The robot's door leaves turn on 6 mm steel pins. Each leaf needs three bearing brackets that tie the pins to its plastic inner panel. With four leaves that makes twelve a robot, 36,000 a year, for left and right doors alike.

Take the pin's axis as zero. The panel offers a flat pad, parallel to the axis and 10 mm away from it. The pad extends 39 mm to one side of the pin and 12 mm to the other, and is 32 mm high along the axis. On left-hand doors everything is mirrored. The pin turns in a plain bush: 8 mm outside, 10 long, with a 12 mm flange.

A leaf weighs less than 1 kg. If a guest pulls it against the drive, up to 60 N act at the pin, in any direction across it. Indoors, wiped with cleaner, and in view when the door is open.

At 36,000 a year with one constant profile, this is a slice of extrusion: 6063-T6, sawn 22 mm long and powder-coated white. Only the holes are machined, in a jig.

The profile is an eye on a foot. The eye is 15 mm across and reamed to 8 for the bush, which leaves a 3.5 mm wall. The eye runs straight into a foot 4.5 mm thick, whose sole lies 10 mm from the axis.

The foot reaches 34 mm to one side, and both screws sit there, 14 and 27 mm from the pin, where a driver gets past the eye. They are 3.5 mm thread-forming screws into the plastic. The worst pull has a lever of 23 mm to the middle of the screws at the sole, so 60 N tilt the foot with 1.4 N m. Even if the near screw alone held it down against its toe, that screw would carry 109 N, which is little for its thread in the plastic.

The slice is the same from both ends, so turned upside down it fits the mirrored door. One part serves all twelve places.

The part in CadQuery (millimetres):

```python
"""Door knuckle."""

import cadquery as cq

HINGE_AT = (118, -222)
HINGE_D = 6
BUSH_WALL = 1
KNUCKLE_H, KNUCKLE_SCREWS, KNUCKLE_FOOT, PAD_Y = 22, (14, 27), 4.5, -232
CLEAR = {2.9: 3.2, 3: 3.4, 3.5: 4, 4: 4.5, 5: 5.5, 6: 6.6}  # clearance holes

LEAD_IN = 0.5

sole, toe = PAD_Y - HINGE_AT[1], -KNUCKLE_SCREWS[1] - 7

# Foot and barrel, with their corners and joints rounded
knuckle = (
    cq.Workplane("XY")
    .moveTo(toe, sole)
    .rect(3 - toe, KNUCKLE_FOOT, centered=False)
    .extrude(KNUCKLE_H)
    .union(cq.Workplane("XY").circle(7.5).extrude(KNUCKLE_H))
    .edges("|Z")
    .filter(lambda e: e.Center().y < -1)
    .fillet(1)
)

# A hole with a lead-in at each end
bore_d = HINGE_D + 2 * BUSH_WALL
knuckle = (
    knuckle.cut(cq.Workplane("XY").circle(bore_d / 2).extrude(KNUCKLE_H))
    .edges("%CIRCLE")
    .filter(lambda e: abs(e.radius() - bore_d / 2) < 0.01)
    .chamfer(LEAD_IN)
)

# Screw holes through the foot
screws = (
    cq.Workplane("XZ")
    .pushPoints([(-x, KNUCKLE_H / 2) for x in KNUCKLE_SCREWS])
    .circle(CLEAR[3.5] / 2)
    .extrude(15)
)

result = knuckle.cut(screws)
```
